- Inner insulation layer behind an oven chamber, taken out for service while pipes and leads stay connected.
- Datum: the chamber's axis, seen from behind; x toward the service bay, z up.
- Space: 379 wide and 346 high between other insulation, and 20 deep from the chamber's ribs to the next layer.
- In that depth lie:
  - the bend of a sensor's lead at (0, 110); the lead runs down to z = 0, then to the bay;
  - pipe elbows at (110, -35) and (110, -100), with nuts up to 19.6 across; their pipes run straight to the bay;
  - a thermostat at (110, 100) with connectors 17 high; wires leave to the bay and up to 18 the other way.
- Chamber wall up to 265 °C; no load but its own weight.
- One per oven, 2,000 a year.

Pipes and leads lie in the same 20 mm as the insulation, and all but one wire leave toward the bay. So the board has slits right through it that are open at the bay edge, and it can be drawn off to the rear without undoing a fitting. Closed holes would trap the pipes.

All slits are 22 mm wide. The largest nut, 19.6 over its corners, then has 1.2 mm on each side. The sensor's slit is an L: up from the axis to the sensor, and across to the edge. The thermostat's slit starts 35 mm short of its centre, for the wire that leaves backward. The narrowest tongue left between slits is 13 mm wide.

The board is 378 × 345 × 20, with 0.5 mm of play at each edge, so it comes out by hand.

Ceramic fibre board stands 265 °C and keeps its shape with these slits, where loose wool would sag into them. At 2,000 a year it is routed from flat sheet, without a die.

The model, in CadQuery:

```python
"""Back blanket, drawn flat: the origin lies on the chamber's axis at the ribs, x points toward the service bay, y up and z to the rear."""

import cadquery as cq

HEIGHT = 430
FOOT_H = 32
MID_X, MID_Z = 231, FOOT_H + HEIGHT / 2  # axis of chamber, door and rear cover
SKIN = 1
SHEET = 1
PARTITION_X = 2 * MID_X  # the face toward the service bay
STUB_X = MID_X + 110
PROBE_UP = 110
PAD_AT = (MID_X + 110, MID_Z + 65)
PAD_THERMOSTAT = 35
THERMOSTAT_SCREWS = 24
BLANKET_T, LAYERS = 20, 2
BLANKET_PLAY = 0.5
BLANKET_R = 3.5
BLANKET_SLIT = 22
BLANKET_W, LINING_T = PARTITION_X - 2 * (SHEET + BLANKET_PLAY), LAYERS * BLANKET_T
LINING_W, LINING_H = BLANKET_W - 2 * LINING_T, HEIGHT - 2 * (SKIN + SHEET + LINING_T)  # the room between the other insulation
UPRIGHT_H = LINING_H - 2 * BLANKET_PLAY
VACUUM_Z = 212
VENT_Z = 147

slits = [(MID_X, MID_Z), (STUB_X, VACUUM_Z), (STUB_X, VENT_Z), (PAD_AT[0] - THERMOSTAT_SCREWS, PAD_AT[1] + PAD_THERMOSTAT)]  # sensor leads, pipes, thermostat

result = (
    cq.Workplane("XY")
    .rect(LINING_W - 2 * BLANKET_PLAY, UPRIGHT_H)
    .extrude(BLANKET_T)
    .pushPoints([(x - MID_X - BLANKET_SLIT / 2, z - MID_Z) for x, z in slits])
    .rect(LINING_W, BLANKET_SLIT, centered=(False, True))
    .cutBlind(BLANKET_T)
    .moveTo(0, 0)
    .rect(BLANKET_SLIT, PROBE_UP + BLANKET_SLIT / 2, centered=(True, False))  # up to the probe
    .cutBlind(BLANKET_T)
    .edges("|Z")
    .fillet(BLANKET_R)
)
```
